This is the core of a sealed servo, 1,200 a year. Datum: mid-plan, on the lower joint face. Its lids are 31 x 15 mm; the upper joint is at 22.5.

Neighbours (x, y, height):
- Motor 12 x 20 at (-8, 0), front at 19.1, boss 3.7, two M1.6 screws on a 4.2 radius at 40° and 220°.
- Output axis (7.75, 0): thrust bearing 12 mm across, underside at 16.8; two 8 x 2 bearings from 12.6 to 16.6.
- Bearings 3 x 1: one at (-4.56, -2.67), top 20.8, under a 6.33 wheel; two at (-0.63, 1.25), top 22.1, under an 8.73 wheel.
- Gear bridge on a face at 23.7, with 2 mm dowels at (1.8, -4.95) and (-9.1, -4.95), M1.6 screws at (-11.2, 2.7) and (-12.7, -0.3).
- Boards 15.3 x 12.6 below the output, top at 9.7, M1.6 screws at (1.6, ±4.5).
- Lid screws M1.6: (±14, ±6) above, (±14.2, ±6.2) below.
- Lower lid's spigot 29.05 x 13.05, reaching up to 2.7; O-rings of 0.6 cord at both joints.

The thrust bearing pushes down with 1,025 N. IP68; the motor needs cooling.

The gear centres matter most, so I mill the case from 6061-T6 bar and cut every bearing seat and dowel hole of the deck in one set-up. The motor bore and board bay come from below. The part is then hard anodised, with the bearing seats, motor boss seat, dowel holes and threads plugged: a layer 0.025 mm thick, half of it growth, would narrow each bore by 0.025 mm, and the bearings' press is only 0.01 mm. The lower lid's spigot has 0.05 mm of play in its recess, and the lid is anodised too: the two layers would take it all, so the recess must be milled 0.05 mm longer and wider than drawn.

The motor bore is 12.1 mm, which leaves 1.45 mm of wall. Four grooves, 1.6 wide, cool it; their floors follow a 7 mm radius round the motor, so 0.95 mm stays.

The thrust bearing stands in a 12.1 mm pocket. Its floor ring, about 55 mm², sees 1,025 / 55 = 19 MPa, with 5.1 mm of metal down to the room over the boards.

The deck rises 1.2 mm past the upper joint as a spigot for an O-ring, and the lower mouth has a rebate for another. Lid screws sit in the corners outside both seals, so their holes can open into the grooves and corner reliefs harmlessly. Beside the thrust pocket the spigot is only 0.45 mm thick, and its outer lead-in takes 0.3 mm of that. A lead-in of 0.2 mm on the pocket would be more than the wall has left, and would bring it to an edge that could cut the O-ring as it goes on. So the pocket has none: a land of about 0.15 mm stays, and the bearing, with 0.1 mm of play, still drops in.

CAD program (build123d, mm):

```python
"""Middle case. Heights here count from 7.5 mm below the lower joint face; take off 7.5 to get the brief's."""

import math
from collections import namedtuple
from build123d import *

LENGTH = 31
THICK = 15
CORNER_R = 1.4
LOWER_JOINT = 7.5
UPPER_JOINT = 30
EDGE_CHAMFER = 0.2
SEAM_CHAMFER = 0.1
UPPER_SCREW = (14, 6)
LOWER_SCREW = (14.2, 6.2)
THREAD = 1.6
SCREW_CLEAR = 1.8
RELIEF = 18
BLEND_R = 3
POCKET_R = 2.6
GROOVES, GROOVE_FOOT, GROOVE_WIDTH, GROOVE_PITCH, GROOVE_R, GROOVE_RUNOUT = 4, 14.2, 1.6, 3.2, 7, 5
GROOVE_TOP = GROOVE_FOOT + (GROOVES - 1) * GROOVE_PITCH + GROOVE_WIDTH
WALL = 0.95
BAY_SLANT = 16.8
UPPER_SLANT = 17
LOWER_SLANT = 17.3
UPPER_PLAY, LOWER_PLAY = 0.05, 0.025  # dowels locate the top case, its spigot the cover
GLAND_WIDE = 0.45
GLAND_HIGH = 0.8
RECESS_PLAY = 0.2
COVER_SPIGOT = 2.7
LEAD_IN, SEAT_STEP, SEAT_RELIEF = 0.3, 0.25, 0.6
STEEP_LEAD = (0.2, 60)
RING_PRESS, CUP_PRESS = 0.01, 0.02  # seats in light alloy: N7 for ball bearings, R6 for drawn cups
Gear = namedtuple("Gear", "module teeth shift addendum thinning")
PRESSURE_ANGLE = 20
THIN_FAST, THIN_SLOW = 0.015, 0.008  # taken off each tooth
MOTOR_PINION = PINION_1 = Gear(0.3, 9, 0.45, 0.85, THIN_FAST)
WHEEL_1, WHEEL_2 = Gear(0.3, 20, -0.45, 1, THIN_FAST), Gear(0.3, 28, -0.45, 1, THIN_FAST)
PINION_4, OUTPUT_WHEEL = Gear(0.4, 14, 0.6, 0.9, THIN_SLOW), Gear(0.4, 28, -0.4, 0.9, THIN_SLOW)
CENTRE_ANGLE = 171.5
FIRST_FLOOR = 28.3
SECOND_FLOOR = 29.6
DECK = 31.2
SHOULDER = 0.2
Ring = namedtuple("Ring", "bore outside width")
SMALL_BEARING, NEEDLE_CUP = Ring(1, 3, 1), Ring(2, 4.6, 5)  # 681, HK0205
FOOT_BEARING = Ring(5, 8, 2)
THRUST_Z, THRUST_POCKET, WHEEL_GAP = 24.3, 12.1, 0.15
FOOT_SEAT = THRUST_Z - SHOULDER - 2 * FOOT_BEARING.width
OUTPUT = (7.75, 0)
MOTOR = (-8, 0)
MOTOR_FACE = 26.6
MOTOR_BORE = 12.1
BOSS_SEAT = 3.71
MOTOR_SCREW_R = 4.2
MOTOR_SCREW_ANGLE = 40
MOTOR_SCREW_SEAT = 28
COUNTERBORE = 3.2
DOWELS = ((1.8, -4.95), (-9.1, -4.95))
DOWEL_D = 2
DOWEL_FOOT = 27.6
BRIDGE_SCREWS = ((-11.2, 2.7), (-12.7, -0.3))
BAY_X, BAY_LEDGE, BAY_TOP, LEDGE_X, LEDGE_END = -1.2, 17.2, 19.2, 3, 13.4
STACK_SCREWS, STACK_TAPPED = ((1.6, 4.5), (1.6, -4.5)), 4.6
UP = (Align.CENTER, Align.CENTER, Align.MIN)


def involute(angle):
    return math.tan(angle) - angle


def tip_d(gear):
    return gear.module * (gear.teeth + 2 * (gear.shift + gear.addendum))


def centres(pinion, wheel):
    """Centre distance of a pair with profile shift."""
    teeth, flank = pinion.teeth + wheel.teeth, math.radians(PRESSURE_ANGLE)
    wanted, working = involute(flank) + 2 * math.tan(flank) * (pinion.shift + wheel.shift) / teeth, flank
    for _ in range(5):
        working -= (involute(working) - wanted) / math.tan(working) ** 2
    return pinion.module * teeth / 2 * math.cos(flank) / math.cos(working)


def polar(origin, radius, angle):
    return origin[0] + radius * math.cos(math.radians(angle)), origin[1] + radius * math.sin(math.radians(angle))


def heading(a, b):
    return math.degrees(math.atan2(b[1] - a[1], b[0] - a[0]))


def apex(a, from_a, b, from_b):
    """The point at the given distances from a and b, to the right of the line from a to b."""
    base = math.dist(a, b)
    return polar(a, from_a, heading(a, b) - math.degrees(math.acos((from_a**2 + base**2 - from_b**2) / (2 * from_a * base))))


CENTRE = polar(OUTPUT, centres(PINION_4, OUTPUT_WHEEL), CENTRE_ANGLE)
FIRST = apex(MOTOR, centres(MOTOR_PINION, WHEEL_1), CENTRE, centres(PINION_1, WHEEL_2))


def four(x, y):
    return [(x, y), (-x, y), (-x, -y), (x, -y)]


UPPER_SCREWS = four(*UPPER_SCREW)
LOWER_SCREWS = four(*LOWER_SCREW)
MOTOR_SCREWS = [polar(MOTOR, MOTOR_SCREW_R, MOTOR_SCREW_ANGLE + turn) for turn in (0, 180)]


def about_x(upper):
    """A whole outline from its half above the x axis."""
    return [*upper, *[(x, -y, r) for x, y, r in reversed(upper)]]


def about_both(quarter):
    """A whole outline from its first quadrant."""
    return about_x([*quarter, *[(-x, y, r) for x, y, r in reversed(quarter)]])


def room(slant, grow=0.0):
    """The octagon inside the walls, grown all round."""
    x, y, slant = LENGTH / 2 - WALL + grow, THICK / 2 - WALL + grow, slant + grow * math.sqrt(2)
    return about_both([(x, slant - x, POCKET_R + grow), (slant - y, y, POCKET_R + grow)])


def bay(grow=0.0):
    """The part of the room beside the motor, where the boards lie."""
    end, side = room(BAY_SLANT, grow)[:2]
    return about_x([end, side, (BAY_X - grow, side[1], POCKET_R + grow)])


ROOM_Y = THICK / 2 - WALL
BODY = about_both([(LENGTH / 2, THICK / 2, CORNER_R)])
UPPER_RECESS, UPPER_SPIGOT, UPPER_SEAL, UPPER_GLAND = room(UPPER_SLANT), *(room(UPPER_SLANT, share * GLAND_WIDE - UPPER_PLAY) for share in (0, 0.5, 1))
LOWER_RECESS, LOWER_SPIGOT, LOWER_SEAL, LOWER_GLAND = room(LOWER_SLANT), *(room(LOWER_SLANT, share * GLAND_WIDE - LOWER_PLAY) for share in (0, 0.5, 1))
LOWER_RECESS_TOP = LOWER_JOINT + COVER_SPIGOT + RECESS_PLAY
WAIST = about_x([(LENGTH / 2, RELIEF - LENGTH / 2, BLEND_R), (RELIEF - THICK / 2, THICK / 2, BLEND_R), (0, THICK / 2, 0)])
CHIP_ROOM = about_x([(LEDGE_END, BAY_SLANT - LEDGE_END, POCKET_R), bay()[1], (LEDGE_X, ROOM_Y, POCKET_R), (LEDGE_X, POCKET_R + 0.1, 1.2), (BAY_X, POCKET_R + 0.1, POCKET_R)])
WHEEL_POCKETS = [(at, round(tip_d(gear) + 2 * WHEEL_GAP, 1), floor) for at, gear, floor in ((CENTRE, WHEEL_2, SECOND_FLOOR), (FIRST, WHEEL_1, FIRST_FLOOR))]
FIRST_FOOT = FIRST_FLOOR - SMALL_BEARING.width - LEAD_IN


def outline(corners, z=0.0):
    """A sketch of rounded corners at a height."""
    with BuildSketch(Plane.XY.offset(z)) as sketch:
        Polygon(*[corner[:2] for corner in corners], align=None)
        for x, y, radius in corners:
            if radius:
                fillet(sketch.vertices().sort_by_distance((x, y, 0))[0], radius)
    return sketch.sketch


def lead_deep(lead, angle):
    return lead / math.tan(math.radians(angle / 2))


def bore(at, d, start, end, lead=0.0, angle=90):
    """Cuts an upright hole from one height to another in the open part; lead chamfers its mouth at the start."""
    with Locations(Plane((*at, start), z_dir=(0, 0, end - start))):
        Cylinder(d / 2, abs(end - start), align=UP, mode=Mode.SUBTRACT)
        if lead:
            Cone(d / 2 + lead, d / 2, lead_deep(lead, angle), align=UP, mode=Mode.SUBTRACT)


def rim(part, z):
    """The outer edges of the part's level faces at a height."""
    return [edge for face in part.faces().filter_by(Plane.XY) if abs(face.center().Z - z) < 1e-4 for edge in face.outer_wire().edges()]


def opening(part, z):
    """The edges of the largest opening in the part's level faces at a height."""
    wires = [wire for face in part.faces().filter_by(Plane.XY) if abs(face.center().Z - z) < 1e-4 for wire in face.inner_wires()]
    return max(wires, key=lambda wire: wire.length).edges()


def seat_d(bearing):
    return bearing.outside - (CUP_PRESS if bearing is NEEDLE_CUP else RING_PRESS)


def seat(at, bearing, mouth, floor):
    """Cuts a bearing's reamed seat, and behind it a relief that clears the turning ring."""
    bore(at, seat_d(bearing), mouth, floor, LEAD_IN)
    bore(at, bearing.outside - 2 * SEAT_STEP, floor, floor + math.copysign(SEAT_RELIEF, floor - mouth))


def groove_cut(plan, low, top):
    """What a cut takes from the case's side between two heights, with the broken edges above and below it."""
    with BuildPart() as cut:
        extrude(Plane.XY.offset(low - SEAM_CHAMFER) * plan, top - low + 2 * SEAM_CHAMFER)
        for z, way in ((low - SEAM_CHAMFER, 1), (top + SEAM_CHAMFER, -1)):
            extrude(outline(BODY, z), SEAM_CHAMFER, dir=(0, 0, way), taper=45, mode=Mode.SUBTRACT)
    return cut.part


lean = math.radians(GROOVE_RUNOUT)
tangent = polar(MOTOR, GROOVE_R, 90 + GROOVE_RUNOUT)
run_out = (0, tangent[1] - tangent[0] * math.tan(lean))
with BuildSketch() as groove:
    Rectangle(LENGTH, 2 * THICK, align=(Align.MAX, Align.CENTER))
    Polygon(run_out, tangent, (tangent[0], -tangent[1]), (0, -run_out[1]), align=None, mode=Mode.SUBTRACT)
    with Locations(MOTOR):
        Circle(GROOVE_R, mode=Mode.SUBTRACT)
with BuildSketch() as relief:
    Rectangle(LENGTH, 2 * THICK, align=(Align.MIN, Align.CENTER))
    add(outline(WAIST), mode=Mode.SUBTRACT)
with BuildPart() as case:
    extrude(outline(BODY, LOWER_JOINT), UPPER_JOINT - LOWER_JOINT)
    chamfer(rim(case, LOWER_JOINT) + rim(case, UPPER_JOINT), SEAM_CHAMFER)
    # cooling grooves round the motor; tumbling breaks the fins' edges
    one_groove = groove_cut(groove.sketch, GROOVE_FOOT, GROOVE_FOOT + GROOVE_WIDTH)
    with Locations(*[(0, 0, k * GROOVE_PITCH) for k in range(GROOVES)]):
        add(one_groove, mode=Mode.SUBTRACT)
    # corner reliefs at the output end
    extrude(Plane.XY.offset(GROOVE_FOOT) * relief.sketch, GROOVE_TOP - GROOVE_FOOT, mode=Mode.SUBTRACT)
    for at in UPPER_SCREWS:
        bore(at, THREAD, UPPER_JOINT, GROOVE_TOP)
    for at in LOWER_SCREWS:
        bore(at, THREAD, LOWER_JOINT, GROOVE_FOOT)
    # gear deck
    extrude(outline(UPPER_SPIGOT, UPPER_JOINT), DECK - UPPER_JOINT)
    chamfer(rim(case, DECK), LEAD_IN)
    for at, d, floor in WHEEL_POCKETS:
        bore(at, d, DECK, floor)
    seat(FIRST, SMALL_BEARING, FIRST_FLOOR, FIRST_FLOOR - SMALL_BEARING.width)
    bore(FIRST, SMALL_BEARING.outside - 2 * SEAT_STEP, FIRST_FOOT, MOTOR_FACE)
    seat(CENTRE, SMALL_BEARING, SECOND_FLOOR, SECOND_FLOOR - 2 * SMALL_BEARING.width)
    bore(OUTPUT, THRUST_POCKET, DECK, THRUST_Z)  # no lead-in: it would bring the spigot's thin wall to an edge
    bore(OUTPUT, seat_d(FOOT_BEARING), THRUST_Z, FOOT_SEAT, LEAD_IN)
    bore(OUTPUT, FOOT_BEARING.outside - 2 * SEAT_STEP, FOOT_SEAT, BAY_TOP)
    bore(MOTOR, BOSS_SEAT, MOTOR_FACE, DECK, LEAD_IN)
    for at in MOTOR_SCREWS:
        bore(at, COUNTERBORE, DECK, MOTOR_SCREW_SEAT)
        bore(at, SCREW_CLEAR, MOTOR_SCREW_SEAT, MOTOR_FACE)
    for at in DOWELS:
        bore(at, DOWEL_D, DECK, DOWEL_FOOT, *STEEP_LEAD)
        bore(at, SCREW_CLEAR, DOWEL_FOOT, MOTOR_FACE)
    for at in BRIDGE_SCREWS:
        bore(at, THREAD, DECK, MOTOR_FACE)
    # seal rebate, motor bore and board bay
    extrude(outline(LOWER_GLAND, LOWER_JOINT), GLAND_HIGH, mode=Mode.SUBTRACT)
    chamfer(opening(case, LOWER_JOINT), EDGE_CHAMFER)
    extrude(outline(LOWER_RECESS, LOWER_JOINT), LOWER_RECESS_TOP - LOWER_JOINT, mode=Mode.SUBTRACT)
    bore(MOTOR, MOTOR_BORE, LOWER_RECESS_TOP, MOTOR_FACE, LEAD_IN)
    extrude(outline(bay(), LOWER_JOINT), BAY_LEDGE - LOWER_JOINT, mode=Mode.SUBTRACT)
    extrude(outline(CHIP_ROOM, BAY_LEDGE), BAY_TOP - BAY_LEDGE, mode=Mode.SUBTRACT)
    for at in STACK_SCREWS:
        bore(at, THREAD, BAY_LEDGE, BAY_LEDGE + STACK_TAPPED)

result = case.part
```
